Side frame for a two-wheeled control cart; one stands on each side of its cabinet.

- Datum: x to the rear from the wheel axle, z from the floor.
- Seen from the side it must surround the cabinet, which spans x = −420 to 62 and z = 205 to 1,015. The cabinet's front is upright to about z = 508, then leans back at 26° for the control panel.
- A cover over the top is bent to a radius of 150 mm about (−52, 932); the frame follows it.
- A plate that holds the axle, at z = 190, is welded into its lower end, along the whole bottom run. It reaches up to z = 200 at the front and 400 at the rear.
- A push handle is welded to its rear at z = 932, and rises to a grip at z = 1,059. One frame takes half of a 400 N pull there.
- Ground clearance: at least 80 mm. Height: no more than 1,250.
- It gets knocked on site. 80 a year.

A frame that surrounds the cabinet and takes knocks should have no open ends or corners. One tube, bent to a closed loop in a single plane, does this with one butt weld. The weld lies in the straight bottom run, 60 mm in front of the axle. The axle's plate stands on it, so its top is ground flush before the plate goes in.

The tube is mild steel, 35 x 2 mm. The plate stiffens its rear up to about z = 400. If the rear upright alone took 200 N at the grip, 659 mm above that, it would see 132 N m / 1,619 mm³ = 81 MPa.

The front runs up at x = −435, leans back at 26° with the panel, passes over the crown at the cover's 150 mm radius and comes down at x = 98. The other three bends share a 70 mm radius, twice the tube's diameter, so two bending tools make the whole loop.

The underside clears the floor by 87 mm, and the top is 1,100 high. It is powder-coated after welding.

The model, in build123d:

```python
"""Cart loop. Its ends are butt-welded to each other; drawn with the root gap open"""

import math
from build123d import *

LOOP_D = 35
LOOP_WALL = 2
LOOP_BEND = 70
LOOP_FRONT, LOOP_BOTTOM, CROWN, CROWN_R, SLOPE, LOOP_SEAM = -435, 105, (-52, 932), 150, 26, -60
LOOP_REAR = CROWN[0] + CROWN_R
SIN, COS = math.sin(math.radians(SLOPE)), math.cos(math.radians(SLOPE))
KNEE_Z = CROWN[1] + CROWN_R * SIN - (CROWN[0] - CROWN_R * COS - LOOP_FRONT) * COS / SIN


def bent_tube(points, radii, d, wall):
    with BuildPart() as tube:
        with BuildLine() as path:
            FilletPolyline(*points, radius=radii)
        with BuildSketch(Plane(points[0], z_dir=Vector(points[1]) - Vector(points[0]))):
            Circle(d / 2)
            Circle(d / 2 - wall, mode=Mode.SUBTRACT)
        sweep(path=path.wire())
    return tube.part


def slope(s, n=0):
    """(x, z) of a point s up the cart's sloping front and n out from it."""
    return LOOP_FRONT + s * SIN - n * COS, KNEE_Z + s * COS + n * SIN


def slope_at_x(x, n):
    return slope((x - LOOP_FRONT + n * COS) / SIN, n)


def loop_outline(inset=0):
    """Corners and radii of the side loop's centre line, or of a line inside it."""
    front, rear, low = LOOP_FRONT + inset, LOOP_REAR - inset, LOOP_BOTTOM + inset
    return [(front, low), slope_at_x(front, -inset), slope_at_x(rear, -inset), (rear, low)], [LOOP_BEND - inset, LOOP_BEND - inset, CROWN_R - inset, LOOP_BEND - inset]


def loop_path():
    points, radii = loop_outline()
    return [(x, 0, z) for x, z in [(LOOP_SEAM - 0.5, LOOP_BOTTOM), *points, (LOOP_SEAM + 0.5, LOOP_BOTTOM)]], radii


result = bent_tube(*loop_path(), LOOP_D, LOOP_WALL)
```
